- Rocks between two seats in a suction pool cleaner and shuts two water ways in turn; each sudden stop moves the cleaner.
- Datum: the centre of a round recess, radius 5.2 mm, at the top of the chamber.
- The seats spread 25° to each side of the middle from that recess. Across the chamber's width each seat is a shallow V, deepest along its middle and rising 0.6° to both sides. Each has a port up to 28 mm wide that ends 70 mm from the datum.
- The chamber is 41.4 mm wide at the datum and widens by 0.6° a side, to 43.0 mm at 75 mm.
- Two rails 75.6 mm from the datum keep the piece in.
- It must swing about 10° each way, driven by water alone at up to 0.3 bar.
- About six beats a second, three hours a day, 150 days a year, in chlorinated water with grit.
- The owner can replace it. 50,000 a year.

Six beats a second add up to 9.7 million a season, so I want no pin to wear. The nose itself is the bearing: 5 mm radius in the 5.2 mm recess. TPU seals on the seats, takes the blows and stands grit.

With seats at 25° and a swing of 10°, the wedge's half angle is 15°. It reaches 75 mm from the nose's centre, which covers the port's end by about 4 mm and clears the rails by 0.6 mm. Its sides follow the chamber's taper with 0.5 mm of play each.

A solid wedge would be heavy, and slow to cool in the mould. I core it from both sides down to a 4 mm middle web, which leaves walls of 5.5 mm behind the sealing faces. Injection moulding does this with a plain two-part mould that parts round the web. A small hole from each side cores the nose.

The model, in build123d:

```python
"""Flapper."""

import functools
from math import cos, radians, sin, tan
from build123d import *

DRAFT, BORE_DRAFT = 1, 0.6
APEX_U = 100
NOSE_R = 5
WEDGE_ANGLE = 15
FLAPPER_R, FLAPPER_PLAY, FLAPPER_WALL, FLAPPER_WEB = 75, 0.5, 5.5, 4
CHAMBER_W = 41.4  # at the nose; it widens from there by its draft
BOTH = (-1, 1)


def run(depth, angle=BORE_DRAFT):
    """What a draft gains over a depth."""
    return depth * tan(radians(angle))


def turned(*profile):
    """A solid about Z through the corners (r, z)."""
    with BuildPart() as part:
        with BuildSketch(Plane.XZ):
            Polygon(*profile, align=None)
        revolve(axis=Axis.Z)
    return part.part


def pin(d, root, tip, draft=BORE_DRAFT, mouth=0):
    """A pin or a cored hole along Z, d across at its tip and wider toward its root, with a chamfered mouth there."""
    r, way = d / 2 + run(abs(tip - root), draft), 1 if tip > root else -1
    lead = [(r + mouth, root), (r, root + way * mouth)] if mouth else [(r, root)]
    return turned((0, root), *lead, (d / 2, tip), (0, tip))


def wedge(radius, angle, length):
    """A V with a round nose at the origin, opening toward -x."""
    s, c = sin(radians(angle)), cos(radians(angle))
    with BuildSketch() as sketch:
        with BuildLine():
            nose = ThreePointArc((radius * s, -radius * c), (radius, 0), (radius * s, radius * c))
            Polyline(nose @ 1, (radius * s - length * c, radius * c + length * s), (radius * s - length * c, -radius * c - length * s), nose @ 0)
        make_face()
    return sketch.sketch


def chamber_half(u):
    """Half the valve chamber's width."""
    return CHAMBER_W / 2 + run(APEX_U - u)


@functools.cache
def make_flapper():
    """The hammer: a wedge cored from both sides down to a middle web. It turns about Z."""
    nose, wide = (chamber_half(APEX_U - x) - FLAPPER_PLAY for x in (-2 * NOSE_R, FLAPPER_R + 1))
    with BuildPart() as part:
        with BuildSketch() as face:
            add(wedge(NOSE_R, WEDGE_ANGLE, 2 * FLAPPER_R))
            Circle(FLAPPER_R, mode=Mode.INTERSECT)
            fillet(face.vertices().group_by(Axis.X)[0], 1)
        extrude(amount=wide, both=True, taper=BORE_DRAFT)
        with BuildSketch(Plane.XZ):  # its sides follow the chamber's
            Polygon((2 * NOSE_R, -nose), (2 * NOSE_R, nose), (-FLAPPER_R - 1, wide), (-FLAPPER_R - 1, -wide), align=None)
        extrude(amount=FLAPPER_R, both=True, mode=Mode.INTERSECT)
        chamfer([edge for k in (0, -1) for edge in part.faces().sort_by(Axis.Z)[k].edges()], 0.5)
        with BuildSketch(mode=Mode.PRIVATE) as pocket:
            nose_r = 2
            with Locations((-(nose_r + FLAPPER_WALL - NOSE_R) / sin(radians(WEDGE_ANGLE)), 0)):
                add(wedge(nose_r, WEDGE_ANGLE, 2 * FLAPPER_R))
            Circle(FLAPPER_R - FLAPPER_WALL, mode=Mode.INTERSECT)
            fillet(pocket.vertices().group_by(Axis.X)[0], 3)
        for side in BOTH:
            extrude(Plane((0, 0, side * wide), x_dir=(1, 0, 0), z_dir=(0, 0, -side)) * pocket.sketch, amount=wide - FLAPPER_WEB / 2, taper=DRAFT, mode=Mode.SUBTRACT)
            add(pin(NOSE_R - 1.5, side * wide, side * FLAPPER_WEB / 2, DRAFT), mode=Mode.SUBTRACT)
    return part.part


result = make_flapper()
```
